Two identical gears of this design turn a drive through 90 degrees at 1:1, so 3,000 are needed a year. Measured from the crossing of the axes, each is held on a 15.01 mm shaft between a stop at 15.5 mm and a 21 mm shim at 28 mm, with a 5 × 5 × 12 key standing 2 mm out of the shaft, and one of them must enter through a 43.5 mm bore. They pass 13 N m in both directions at up to 2,500 rpm in grease, and the thrust may only press on the shim; play between the pair should be about 0.08 mm.

Thrust must go one way in both directions of rotation, which decides for straight teeth: a spiral's thrust would reverse.

I choose 16 teeth of module 2.5, a 40 mm pitch circle. Full teeth would measure 43.5 mm at the crown and stick in the bore, so I trim them to 42. The face is 8.5 mm, 0.3 of the cone's length. At the mean radius of 17 mm the tooth force is 13,000/17 = 765 N. I estimate 1,130 MPa on the flanks, which calls for case-hardened 16MnCr5 and a load test.

The blank is turned, the keyway broached and the teeth milled gap by gap, so the roots are round to suit the cutter. The keyway lies under a tooth but is wider than the tooth's root, so its corners come under the gaps on either side, with 2.4 mm of metal left at the toe. Under a gap it would be 2.6 mm, so the tooth gains nothing here, and this wall is the place to look for cracks after the load test. Fillets of 0.8 mm at the hub and 0.5 mm in the keyway's corners guard against cracks in the quench. The bore and back are ground after hardening, as they set the gear's position.

The model, in CadQuery:

```python
"""Bevel gear. Straight mitre gear with its origin at the apex and a tooth over the keyway."""

from math import acos, asin, atan, cos, hypot, pi, radians, sin, tan
import cadquery as cq

EDGE, BREAK = 0.5, 0.3  # chamfers
B6202 = (15, 35, 11)
KEY_W = 5
KEY_IN_HUB = 2.3
PRESSURE_ANGLE = 20
DEDENDUM = 1.25
BEVEL_MODULE, BEVEL_TEETH, BEVEL_FACE, BEVEL_BACKLASH, CONE_ANGLE = 2.5, 16, 8.5, 0.08, 45
BEVEL_D, BEVEL_HUB_D, BEVEL_TOE, BEVEL_BACK = 42, 28, 15.5, 28
HUB_FILLET, KEYWAY_FILLET = 0.8, 0.5  # against cracks in the quench
CONE = radians(CONE_ANGLE)
CONE_L = BEVEL_MODULE * BEVEL_TEETH / 2 / sin(CONE)
TOE_SCALE = 1 - BEVEL_FACE / CONE_L


def broken(corners):
    """Corners (diameter, z) of a turned outline; a third number chamfers that corner."""
    points = []
    for k, (d, z, *size) in enumerate(corners):
        if not size:
            points.append((d, z))
            continue
        for d2, z2, *_ in (corners[k - 1], corners[(k + 1) % len(corners)]):
            share = size[0] / hypot((d2 - d) / 2, z2 - z)
            points.append((d + (d2 - d) * share, z + (z2 - z) * share))
    return points


def turned(*corners):
    """A turned piece, its half section revolved about Z."""
    points = [(d / 2, z) for d, z in broken(corners)]
    return cq.Workplane("XZ").polyline(points).close().revolve(360, (0, 0, 0), (0, 1, 0))


def hub_keyway(bore, length, corner):
    return (
        cq.Workplane("XY")
        .box(bore / 2 + KEY_IN_HUB, KEY_W, length, centered=(False, True, False))
        .edges("|Z and >X")
        .fillet(corner)
    )


def polar(r, angle):
    return r * cos(angle), r * sin(angle)


def on_cone(height, scale=1):
    """(diameter, z) at a height over the pitch cone, on the heel or scaled toward the apex."""
    return 2 * scale * (CONE_L * sin(CONE) + height * cos(CONE)), scale * (CONE_L * cos(CONE) - height * sin(CONE))


def bevel_outline():
    """Corners of the bevel gear's blank, from the toe's recess over the crown to the hub."""
    root, tip = -DEDENDUM * BEVEL_MODULE, BEVEL_MODULE
    toe_root, toe_tip, heel_tip, heel_root = on_cone(root, TOE_SCALE), on_cone(tip, TOE_SCALE), on_cone(tip), on_cone(1.4 * root)
    return [(toe_root[0] - 2 * (BEVEL_TOE - toe_root[1]), BEVEL_TOE), toe_tip, (BEVEL_D, heel_tip[1] * BEVEL_D / heel_tip[0]),
            (BEVEL_D, heel_tip[1] + (heel_tip[0] - BEVEL_D) / 2), heel_root, (BEVEL_HUB_D, heel_root[1])]


def bevel_gap(scale):
    """Section of one tooth gap square to the pitch cone: spherical involutes and a round root."""
    base = asin(sin(CONE) * cos(radians(PRESSURE_ANGLE)))
    involute = lambda t: acos(cos(t) / cos(base)) / sin(base) - acos(tan(base) / tan(t)) if t > base else 0
    half = (pi * BEVEL_MODULE + BEVEL_BACKLASH) / (2 * BEVEL_MODULE * BEVEL_TEETH) - involute(CONE)
    normal = cq.Vector(sin(CONE), 0, cos(CONE))
    plane = cq.Plane(origin=normal * (CONE_L * scale), xDir=cq.Vector(cos(CONE), 0, -sin(CONE)), normal=normal)
    side = []
    for height in (-0.8, -0.55, -0.3, 0, 0.5, 1.1):
        t = CONE + atan(height * BEVEL_MODULE / CONE_L)
        ray = cq.Vector(*polar(sin(t), half + involute(t)), cos(t))
        point = plane.toLocalCoords(ray * (CONE_L * scale / ray.dot(normal)))
        side.append((point.x, point.y))
    other = [(u, -v) for u, v in side]
    return (
        cq.Workplane(plane)
        .moveTo(*side[0])
        .spline(side[1:], includeCurrent=True)
        .lineTo(*other[-1])
        .spline(other[-2::-1], includeCurrent=True)
        .threePointArc((-DEDENDUM * BEVEL_MODULE * scale, 0), side[0])
        .wire()
        .val()
    )


gap = cq.Solid.makeLoft([bevel_gap(TOE_SCALE - 0.1), bevel_gap(1.1)], True)
gaps = (
    cq.Workplane("XY")
    .polarArray(0, 180 / BEVEL_TEETH, 360, BEVEL_TEETH)
    .eachpoint(lambda loc: gap.moved(loc))
)

gear = turned((B6202[0], BEVEL_TOE, BREAK), *bevel_outline(), (BEVEL_HUB_D, BEVEL_BACK, EDGE), (B6202[0], BEVEL_BACK, BREAK))
gear = (
    gear.edges("%CIRCLE")
    .filter(lambda edge: abs(2 * edge.radius() - BEVEL_HUB_D) < 0.001)
    .edges("<Z")
    .fillet(HUB_FILLET)
)
gear = gear.cut(gaps)
gear = gear.cut(hub_keyway(B6202[0], BEVEL_BACK, KEYWAY_FILLET))

result = gear
```
